- Carries the touch screen and six push buttons of a machine, behind an opening in its door.
- Datum: middle of the opening, which is 316 wide and 580 high.
- Foam tape on the door's back runs round the opening, out to 328 × 592.
- Four M4 studs on the door's back at x ±177, y ±200.
- Screen: body 288 × 214, centred at y +91; bezel 305 × 231. Its spring catches close behind a 2 mm panel.
- Buttons: 22 mm operators to IEC 60947, at x −80, 0, +80 and y −108, −201. One is an emergency stop, struck by hand.
- A box on the same studs closes the back.
- Free room on the door: 250 to either side of the datum.
- Indoor air, gloved hands, wiped clean.
- Yearly need: 25.

Everything here fixes into one flat face, so a flat laser-cut plate is enough; 25 a year would not pay for a punch. The screen's catches set the thickness at 2 mm. A blow on the stop button pushes the plate away from the door, onto its four studs; steel may flex there but does not crack. Powder coating stands the wiping.

The outline is 390 × 610 mm. In width it reaches 18 mm past the studs' centres; in height it covers the foam tape with 9 mm to spare at each end. The corners are rounded by 4 mm.

The screen's cut-out is 288.4 × 214.4 mm, which gives 0.2 mm a side for snapping in, well hidden under the bezel. The button holes are 22.3 mm, as the standard asks. The four stud holes are 4.5 mm, enough to take up small errors in the welded studs.

CAD program (CadQuery, mm):

```python
"""Console plate."""

import cadquery as cq

CUT_PLAY = 0.4  # round snap-in hardware
CONSOLE_PLATE = (390, 610, 2)
CONSOLE_STUD_X = 177
SCREEN_BODY = (288, 214)
SCREEN_Y = 91
BUTTON_PITCH, BUTTON_ROWS, BUTTON_D = 80, (-108, -201), 22
CLEARANCE = {3: 3.4, 4: 4.5, 5: 5.5, 6: 6.6, 8: 9, 10: 11, 12: 13.5, 16: 17.5}
SIDES = (-1, 1)


def button_places():
    return [(x * BUTTON_PITCH, y) for y in BUTTON_ROWS for x in (-1, 0, 1)]


def console_studs():
    return [(side * CONSOLE_STUD_X, y) for side in SIDES for y in (-200, 200)]


plate = (
    cq.Workplane("XY")
    .box(*CONSOLE_PLATE, centered=(True, True, False))
    .translate((0, 0, -CONSOLE_PLATE[2]))
    .edges("|Z")
    .fillet(4)
)

screen = (
    cq.Workplane("XY")
    .center(0, SCREEN_Y)
    .rect(SCREEN_BODY[0] + CUT_PLAY, SCREEN_BODY[1] + CUT_PLAY)
    .extrude(-CONSOLE_PLATE[2])
)
buttons = (
    cq.Workplane("XY")
    .pushPoints(button_places())
    .circle((BUTTON_D + 0.3) / 2)
    .extrude(-CONSOLE_PLATE[2])
)
studs = (
    cq.Workplane("XY")
    .pushPoints(console_studs())
    .circle(CLEARANCE[4] / 2)
    .extrude(-CONSOLE_PLATE[2])
)

result = plate.cut(screen).cut(buttons).cut(studs)
```
